A bridge rectifier and two MOSFETs, which shed at most 30 W into a fan's draught, need a heat sink that also ties a rear panel to a circuit board; 1,000 a year. From the panel's inner face, the board's top and the vertical line of two 6-32 panel screws (6.15 and 43.15 mm up), the devices sit on the left, their holes 18.7 mm up at 100.5, 122.5 and 140.5 mm, the first held by an M3 screw and the others by clips screwed on 43.15 mm up, while M3 screws rise through the board 1 mm right of the line at 20.5 and 131.5 mm. A breaker stands 5.7 mm left, a filter can 9.5 mm right and up to 36.9 mm high, an M3 nut 19.3 mm right at 43.35 mm, sleeved mains wires cross from above near 72 mm, the cover is 49.9 mm up, and one special tool must also serve a 45 mm sink whose upper screw sits 12.7 mm to the side of its lower one, away from its devices.

One section for two sinks points to an extrusion, in aluminium 6063-T6, sawn to 153 mm. A 4 mm web gives the devices a flat face. Four 2 mm fins reach 8 mm to the right, which leaves 1.5 mm to the filter can.

Bosses 8 mm square take the panel screws, tapped 10 mm deep. A third boss on an arm, 12.7 mm out, is there for the shorter sink, which uses the same bar turned end for end. The clips' screws enter the upper boss; the bridge's hole comes out between two fins. The 6 mm foot is set back 2 mm from the device face, away from the live legs, and its screws sit on its middle.

Two cuts are milled from above. An open notch, 24 mm long and 20 mm deep, lets the mains wires be laid in with their plug already on. The spare boss would overlap the M3 nut, so it and most of its arm are cut away over the first 8 mm.

The model, in build123d:

```python
"""Switch sink.

The origin is the lower panel screw at the panel's inner face, 6.15 mm over the board's top. Seen from outside the panel,
x points right and y up; z points out of the panel, so the sink runs along -z.
The y places in the constants run into the case from the panel's outer face, 1.5 mm behind the inner one.
"""

from build123d import *

DOWN = (Align.CENTER, Align.CENTER, Align.MAX)
CASE_H = 62.5
COVER_T = 2.5
FOOT_H = 6
CASE_Z = FOOT_H - COVER_T + CASE_H / 2  # height of the case's middle
PANEL_T = 1.5
NO6_D = 3.5
SINK_X, REG_SINK_X, SINK_LOW, SINK_HIGH = 53.3, -40.6, -15, 22
STANDOFF_H = 6
BOARD_T = 1.6
BOARD_Z = FOOT_H + STANDOFF_H
BOARD_TOP = BOARD_Z + BOARD_T
SINK_BOSS, SINK_WEB, FIN_T, FIN_PITCH, FIN_REACH = 8, 4, 2, 7, 8
SINK_RISE, SINK_ARM = SINK_HIGH - SINK_LOW, SINK_X + REG_SINK_X  # from the lower screw to the upper ones
SINK_TOP = SINK_RISE + SINK_BOSS / 2
SINK_FOOT = CASE_Z + SINK_LOW - BOARD_TOP
SWITCH_SINK_L = 153
SINK_END_THREAD, SINK_FOOT_THREAD = 10, 7.5
SWITCH_SINK_SCREWS = [(SINK_X + 1, 22), (SINK_X + 1, 133)]
DEVICE_H = 18.7
BRIDGE_Y = 102
MOSFET_Y = (124, 142)
CLIP_UP = SINK_FOOT + SINK_RISE - DEVICE_H  # its screw enters the upper boss
NOTCH_Y, NOTCH_DEEP = (62, 86), 20  # the mains wires are laid across the switch sink here
RELIEF_X, RELIEF_L, RELIEF_R = 5, 8, 6.5  # the switch sink's arm is cut back round the inlet's upper nut


def about(at, offsets):
    return [(at[0] + x, at[1] + y) for x, y in offsets]


def box_between(x0, x1, y0, y1):
    with BuildSketch(mode=Mode.PRIVATE) as box:
        with Locations(((x0 + x1) / 2, (y0 + y1) / 2)):
            Rectangle(abs(x1 - x0), abs(y1 - y0))
    return box.sketch


def sink_section(side):
    """A web with a flat face for the devices, fins toward side, and bosses for the panel screws."""
    half = SINK_BOSS / 2
    with BuildSketch(mode=Mode.PRIVATE) as section:
        add(box_between(-side * half, side * (SINK_WEB - half), 0, SINK_TOP))
        add(box_between(-side * (half - 2), side * half, -SINK_FOOT, 0))  # foot, set back from the devices' legs
        add(box_between(0, side * SINK_ARM, SINK_TOP - FIN_T, SINK_TOP))  # arm
        with Locations((0, 0), (0, SINK_RISE), (side * SINK_ARM, SINK_RISE)):
            Rectangle(SINK_BOSS, SINK_BOSS)
        for y in [DEVICE_H - SINK_FOOT + (k + 0.5) * FIN_PITCH for k in range(-1, 3)]:
            add(box_between(0, side * FIN_REACH, y - FIN_T / 2, y + FIN_T / 2))
        fillet(section.vertices(), 0.6)
    return section.sketch


def switch_sink():
    """Side, length, upper screw, foot screws, and the screws across: y, and height over the devices."""
    return 1, SWITCH_SINK_L, 0, about((-SINK_X, -PANEL_T), SWITCH_SINK_SCREWS), [(BRIDGE_Y, 0), *[(y, CLIP_UP) for y in MOSFET_Y]]


def heat_sink(side, length, upper_x, feet, across):
    with BuildPart() as sink:
        extrude(sink_section(side), length, dir=(0, 0, -1))
        with Locations((0, 0), (upper_x, SINK_RISE)):
            Cylinder(NO6_D / 2, SINK_END_THREAD, align=DOWN, mode=Mode.SUBTRACT)
        with Locations(*[Location((x, -SINK_FOOT, -y), (90, 0, 0)) for x, y in feet]):
            Cylinder(1.5, SINK_FOOT_THREAD, align=DOWN, mode=Mode.SUBTRACT)
        with Locations(*[Location((0, DEVICE_H - SINK_FOOT + up, PANEL_T - y), (0, 90, 0)) for y, up in across]):
            Cylinder(1.5, SINK_BOSS + 2, mode=Mode.SUBTRACT)
    return sink.part


top = Plane.XZ.offset(-SINK_TOP)
with BuildPart() as sink:
    add(heat_sink(*switch_sink()))
    with BuildSketch(top):
        add(box_between(-SINK_BOSS, 2 * SINK_ARM, *[PANEL_T - y for y in NOTCH_Y]))
    extrude(amount=NOTCH_DEEP, mode=Mode.SUBTRACT)
    with BuildSketch(top):
        with Locations((RELIEF_X, 0)):
            RectangleRounded(2 * SINK_ARM, 2 * RELIEF_L, RELIEF_R, align=(Align.MIN, Align.CENTER))
    extrude(amount=SINK_BOSS, mode=Mode.SUBTRACT)

result = sink.part
```
